Wanted: the rigid centre of a floor robot's driving wheel, 100,000 a year.

Measure inboard from the wheel's outer face, on its axis.
- Tyre: a rubber ring, 50 mm outside, 41 mm bore, 15 mm wide. In the middle of its bore is a groove 0.8 mm deep and 3.4 mm wide at the bottom. It must not creep sideways in turns.
- Shaft: hexagon, 5 mm across flats, from 2.4 to 6.65 mm, its end tapped M3. Inboard of 6.65 mm it is round, 5.97 mm across.
- The shaft's bush ends at 7 mm and takes side thrust, with 0.15 mm of end play.
- A felt seal, 14.5 mm outside and 8.2 mm bore, fills 6 to 7 mm.
- The fixed housing behind is 15 mm across from 7 mm inboard. Its webs spread to radius 18 mm from 11 mm on. Nothing may touch them.
- Loads: 47 N radially when set down hard, and 0.26 N m of peak torque.
- The wheel must come off with a screwdriver.

The housing reaches into the wheel, so the hub is a cup: a web at the outer face and a rim that runs inboard around the housing. ABS is stiff and cheap enough for these loads. The web is 1.8 mm thick. Six ribs, 1.2 mm thick, tie rim to centre and stop at 5.4 mm, short of the housing.

The rim is 42 mm across, so the 41 mm tyre is stretched by 2.4 % and grips. A bead, 0.8 mm high and 3 mm wide on top, enters the tyre's groove and stops it walking off. The mould parts at the bead's edge, which keeps the parting line off the tyre's seat.

A socket 5.1 mm across flats takes the torque. One M3 screw clamps its 1.8 mm floor against the shaft's end. The 8.6 mm collar around the socket fills the felt's bore and ends at 6.85 mm, which leaves the 0.15 mm of play.

The shaft's round part enters the collar by 0.2 mm. The socket's lead-in therefore opens to 6.8 mm at the collar's end, and is still 6.32 mm across where the 5.97 mm round part stops. A lead-in that opens to 6.2 mm at the same slope is only 5.72 mm across there. It stops the hub 0.1 mm short of the shaft's end, so the play is 0.25 mm instead of 0.15 mm.

The model, in build123d:

```python
"""Wheel hub. Z runs inboard along the axis, and the wheel's outer face lies at z = -19."""

from build123d import *

THIN_COVE = 0.8
RIB_COVE = 0.5
CLEAR = 3.2
HEAD_ROOM = 6.4
WHEEL_NOSE = 12
FELT_T = 1
HEX_AF = 5
HEX_L = 3.6
THRUST_D, END_PLAY = 8.6, 0.15  # a hub's collar, which runs against the end of the bush
TYRE_W = 15
RIM_R = 21
WHEEL_GAP = 4
BEAD_W = 3
BEAD_H = 0.8


def discs(points, d, plane=Plane.XY):
    with BuildSketch(plane) as sketch:
        with Locations(*[p[:2] for p in points]):
            Circle(d / 2)
    return sketch.sketch


def disc(d, x=0, y=0):
    return discs([(x, y)], d)


def hexagon(across_flats):
    with BuildSketch() as sketch:
        RegularPolygon(across_flats / 2, 6, major_radius=False)
    return sketch.sketch


def level(edges, *heights):
    """Those of the edges that lie level at one of these heights."""
    return edges.filter_by(lambda edge: any(all(abs((edge @ t).Z - z) < 0.001 for t in (0, 0.3, 0.7)) for z in heights))


def corners(piece, hand):
    """The edges at which two faces of a piece meet in a sharp corner: an outside one (1) or an inside one (-1)."""
    met, sharp = {}, ShapeList()
    for face in piece.faces():
        for edge in face.edges():
            normal = face.normal_at(edge @ 0.5)
            if edge in met and hand * normal.cross(met[edge]).dot(edge % 0.5) > 0.3:
                sharp.append(edge)
            met[edge] = normal
    return sharp


def inside_corners(piece):
    return corners(piece, -1)


def prism(sketch, z0, z1, draft=0, mode=Mode.ADD, end=0):
    """Extrudes a sketch on XY from z0 to z1, up or down, narrowing on the way by the draft; end is the radius of the edges at z1."""
    with BuildPart() as solid:
        extrude(sketch, abs(z1 - z0), taper=draft)
        if end:
            fillet(level(solid.edges(), abs(z1 - z0)), end)
    return add(Pos(0, 0, z0) * (solid.part if z1 > z0 else solid.part.mirror(Plane.XY)), mode=mode)


def cut(sketch, z0, z1, draft=0, end=0):
    return prism(sketch, z0, z1, draft, Mode.SUBTRACT, end)


def turned(profile, mode=Mode.ADD, at=((0, 0),)):
    """Revolves a profile of (radius, z) points about upright axes."""
    with BuildPart() as solid:
        with BuildSketch(Plane.XZ):
            Polygon(*profile, align=None)
        revolve(axis=Axis.Z)
    return add([Pos(*p[:2]) * solid.part for p in at], mode=mode)


def drive_socket(seat):
    """The collar that passes through the felt, and the hexagon for the shaft, with its lead-in."""
    mouth = seat + FELT_T - END_PLAY
    prism(disc(THRUST_D), seat, mouth)
    cut(hexagon(HEX_AF + 0.1), mouth, seat - HEX_L)
    turned([(0, mouth), (3.4, mouth), (2.5, mouth - 0.75), (0, mouth - 0.75)], Mode.SUBTRACT)  # clears the shaft's round part, which enters by 0.2


WHEEL_FACE, WHEEL_SEAT = -WHEEL_GAP - TYRE_W, -WHEEL_NOSE - FELT_T - HEX_L - 1.8
BEAD_Z = WHEEL_FACE + TYRE_W / 2


def bead(radius, width):
    """The section of the ring on the rim that keeps the tyre from walking off."""
    return [(radius, BEAD_Z - width / 2 - BEAD_H), (radius + BEAD_H, BEAD_Z - width / 2), (radius + BEAD_H, BEAD_Z + width / 2), (radius, BEAD_Z + width / 2 + BEAD_H)]


rim, shoulder, web = RIM_R, -WHEEL_NOSE - FELT_T, WHEEL_FACE + 1.8
with BuildPart() as hub:
    turned([(CLEAR / 2, WHEEL_SEAT), (HEAD_ROOM / 2, WHEEL_SEAT), (HEAD_ROOM / 2 + 0.15, WHEEL_FACE), (rim - 0.7, WHEEL_FACE), (rim - 0.1, WHEEL_FACE + 0.6), *bead(rim, BEAD_W),
            (rim - 0.1, -WHEEL_GAP), (rim - 1.6, -WHEEL_GAP), (rim - 1.8, web), (5.7, web), (5.6, shoulder), (CLEAR / 2, shoulder)])
    fillet(level(inside_corners(hub), web), THIN_COVE)
    with BuildSketch() as ribs:
        with PolarLocations((rim + 3.6) / 2, 6):
            Rectangle(rim - 5.4, 1.2)
    prism(ribs.sketch, web, shoulder - 0.6, 0.7)
    fillet(inside_corners(hub).filter_by(lambda edge: web - 0.1 < edge.center().Z < shoulder - 1 and edge.center().X ** 2 + edge.center().Y ** 2 < (rim - 1) ** 2), RIB_COVE)
    drive_socket(shoulder)  # the screw clamps its floor to the hexagon's end

result = hub.part
```
